Technicians remove a live optical plug by one soft handle, pulled straight back with up to 30 N. It fixes permanently to a steel release slider, which moves 1.9 mm.

Sizes in mm, y from the plug's tip, z from its heat face. The slider's two cheeks are 0.5 thick with outer faces at x ±8.3, reaching back to y 71.3. Each has 2 mm holes at (y 65, z 5.8) and (66, 1.8). A bridge joins them at z 9.4 to 9.9, y 62 to 68.4. The housing is 18.35 wide up to y 60, and the handle must stay behind that. Between the cheeks it is 15.1 wide up to y 61.7 and 13.4 wide up to y 70.

A cable boot follows on axis z 4.5, tapering from 6.8 diameter to 4.5 at y 106.5; then comes the 3 mm cable. Fingers must reach the handle beyond the boot. Neighbouring plugs sit at 21 pitch, total height is limited to 14, and nothing may pass y 138. Quantity: 100,000 yearly.

Black TPU is moulded directly over the slider, which saves an assembly step and gives a flexible grip. Under the bridge the plastic lies on both faces of each cheek and joins through the holes. Those four plastic rivets share 30 N over 12.6 mm², or 2.4 MPa.

Two arms, 2.2 mm wide and 2.8 mm thick, pass either side of the boot. Each has about 6 mm² of section, so the pull gives 15 / 6 = 2.5 MPa. The window between them is about 14 mm wide, and 15.6 mm at its front end, so it clears both the housing behind y 60 and the boot. The tab starts at y 60.2, 0.2 mm behind the housing's 18.35 mm wide part.

The arms bow upward by 2.8 mm and join at y 107, just past the boot's tip. From there a grip runs to y 124, dished to 1.6 mm thick for a finger. The whole tab is 18.6 mm wide, leaving 2.4 mm between neighbours. Rounded roots blend the tall cheeks into the thin arms.

The part in CadQuery (millimetres):

```python
"""Pull tab. hollow: with the room that the slider takes in it.

It is drawn with y from the plug's tip, then moved so that y = 0 lies at the upper key hole, 65 behind the tip.
"""

import cadquery as cq

HEIGHT = 8.5
BLOCK_LOW, BLOCK_HIGH = -2.1, HEIGHT + 1.6
BODY_L = 60
DRAFT = 1
SHEET = 0.5
BEND_R = 0.5
BLANK_R = 0.25
ARM_Z, ARM_H = HEIGHT / 2, 3.8
INNER_X = 8.05  # the strip's middle plane
BRIDGE_Y, BRIDGE_TOP = (62, 68.4), BLOCK_HIGH - 0.2
BRIDGE_UNDER = BRIDGE_TOP - SHEET
PLATE_LOW, TAIL_Y, TAIL_Z = -0.8, 71.3, (1.5, 5.5)
KEY_HOLES, KEY_D = [(65, 5.8), (66, 1.8)], 2
TAB_W, TAB_ARM, TAB_T, TAB_END, TAB_R, TAB_EDGE_R = 18.6, 2.2, 2.8, 124, 3.5, 0.5
CHEEK_Y, CHEEK_TOP_END, CHEEK_ROOT, CHEEK_HEEL = BODY_L + 0.2, 69, 72.5, (67, 1)
CHEEK_R, CHEEK_ROOT_R = 0.8, 2
BOW_Y, BOW_RISE = (80, 95, 116), 2.8
GRIP_Y, GRIP_T = 107, 1.6
TAB_ORIGIN = KEY_HOLES[0][0]  # where it is keyed to the slider


def plan(width, y0, y1, radius=0):
    """A rectangle from y0 to y1, centred on x."""
    sketch = cq.Sketch().rect(width, y1 - y0)
    if radius:
        sketch = sketch.vertices().fillet(radius)
    return cq.Workplane("XY", origin=(0, (y0 + y1) / 2, 0)).placeSketch(sketch)


def drafted(outline, z0, z1, angle=DRAFT):
    """The outline at level z0, narrowing toward z1."""
    solid = outline.extrude(abs(z1 - z0), taper=angle)
    if z1 < z0:
        solid = solid.mirror("XY")
    return solid.translate((0, 0, z0))


def slider_side():
    """The outline (y, z) of one side of the slider, as far as it lies in the pull tab."""
    high, low = ARM_Z + ARM_H / 2, ARM_Z - ARM_H / 2
    return [(BRIDGE_Y[0], BRIDGE_TOP), (BRIDGE_Y[0], high), (BODY_L - 1, high), (BODY_L - 1, low),
            (BRIDGE_Y[0], low), (BRIDGE_Y[0], PLATE_LOW), (TAIL_Y, PLATE_LOW), (TAIL_Y, TAIL_Z[0]),
            (BRIDGE_Y[1], TAIL_Z[1]), (BRIDGE_Y[1], BRIDGE_TOP)]


def make_slider():
    """The slider's end: the bridge and the two sides bent down from it."""
    strip_outside, strip_inside = 2 * INNER_X + SHEET, 2 * INNER_X - SHEET
    holes = cq.Workplane("YZ").pushPoints(KEY_HOLES).circle(KEY_D / 2).extrude(TAB_W, both=True)
    room = (
        plan(strip_inside, BODY_L - 2, TAIL_Y + 1)
        .extrude(BRIDGE_UNDER - BLOCK_LOW)
        .translate((0, 0, BLOCK_LOW))
        .edges("|Y and >Z")
        .fillet(BEND_R)
    )
    return (
        cq.Workplane("YZ")
        .workplane(offset=-strip_outside / 2)
        .polyline(slider_side())
        .close()
        .extrude(strip_outside)
        .edges("|X and (not >Z)")
        .fillet(BLANK_R)
        .edges("|Y and >Z")
        .fillet(BEND_R + SHEET)
        .cut(room)
        .cut(holes)
    )


def bow(line, above, y1):
    """Draws the line (y, z) on along the pull tab to y1, `above` its underside."""
    z = BLOCK_LOW + above
    stops, ahead = [(BOW_Y[0], z), (BOW_Y[1], z + BOW_RISE), (BOW_Y[2], z)], 1
    if y1 < BOW_Y[0]:
        stops, ahead = stops[::-1], -1
    line = line.lineTo(*stops[0])
    for stop in stops[1:]:
        line = line.spline([stop], tangents=[(ahead, 0), (ahead, 0)], includeCurrent=True)
    return line.lineTo(y1, z)


def tab_window():
    """The room round the boot and between the cheeks. Under the bridge, plastic lies on both sides of the strip and rivets it through the key holes."""
    strip_inside = 2 * INNER_X - SHEET
    window = drafted(plan(TAB_W - 2 * TAB_ARM, CHEEK_Y, GRIP_Y, 1), BLOCK_LOW - 1, BRIDGE_UNDER, 0.6)
    front = plan(strip_inside, CHEEK_Y - 0.5, BRIDGE_Y[0]).extrude(BRIDGE_UNDER - BLOCK_LOW + 1)
    return window.union(front.translate((0, 0, BLOCK_LOW - 1)))


hollow = True

end, arm_top, inner = TAB_END + 1, BLOCK_LOW + TAB_T, TAB_W - 2 * TAB_ARM
side = cq.Workplane("YZ").workplane(offset=-TAB_W)

dish = (
    bow(side.moveTo(CHEEK_ROOT, BLOCK_LOW + GRIP_T), GRIP_T, end)
    .lineTo(end, HEIGHT)
    .lineTo(CHEEK_ROOT, HEIGHT)
    .close()
    .extrude(2 * TAB_W)
    .intersect(drafted(plan(inner - 0.4, GRIP_Y - 5, TAB_END - TAB_ARM, TAB_R - 1.5), HEIGHT, BLOCK_LOW))
)

side = cq.Workplane("YZ").workplane(offset=-TAB_W)
underside = bow(side.moveTo(CHEEK_HEEL[0], BLOCK_LOW), 0, end)
tab = (
    bow(underside.lineTo(end, arm_top), TAB_T, CHEEK_ROOT)
    .lineTo(CHEEK_TOP_END, BLOCK_HIGH)
    .lineTo(CHEEK_Y + 0.3, BLOCK_HIGH)
    .lineTo(CHEEK_Y, BLOCK_LOW + CHEEK_HEEL[1])
    .close()
    .extrude(2 * TAB_W)
    .edges(cq.selectors.NearestToPointSelector((0, CHEEK_ROOT, arm_top)))
    .fillet(CHEEK_ROOT_R)
    .edges("|X and >Z")
    .fillet(CHEEK_R)
    .intersect(drafted(plan(TAB_W, 0, TAB_END, TAB_R), BLOCK_LOW, BLOCK_HIGH + 1))
)
tab = (
    tab.faces()
    .filter(lambda f: f.normalAt().z > 0.1 and f.Center().y > CHEEK_TOP_END)
    .edges()
    .filter(lambda e: abs(e.Center().x) > 1 or e.Center().y > TAB_END - 1)
    .fillet(TAB_EDGE_R)
)
# The window, the room over the bridge, and the finger's dish
tab = (
    tab.cut(tab_window())
    .cut(plan(2 * INNER_X - SHEET, 0, CHEEK_ROOT).extrude(1).translate((0, 0, BRIDGE_UNDER)))
    .cut(dish)
)
if hollow:
    tab = tab.cut(make_slider())

result = tab.translate((0, -TAB_ORIGIN, 0))
```
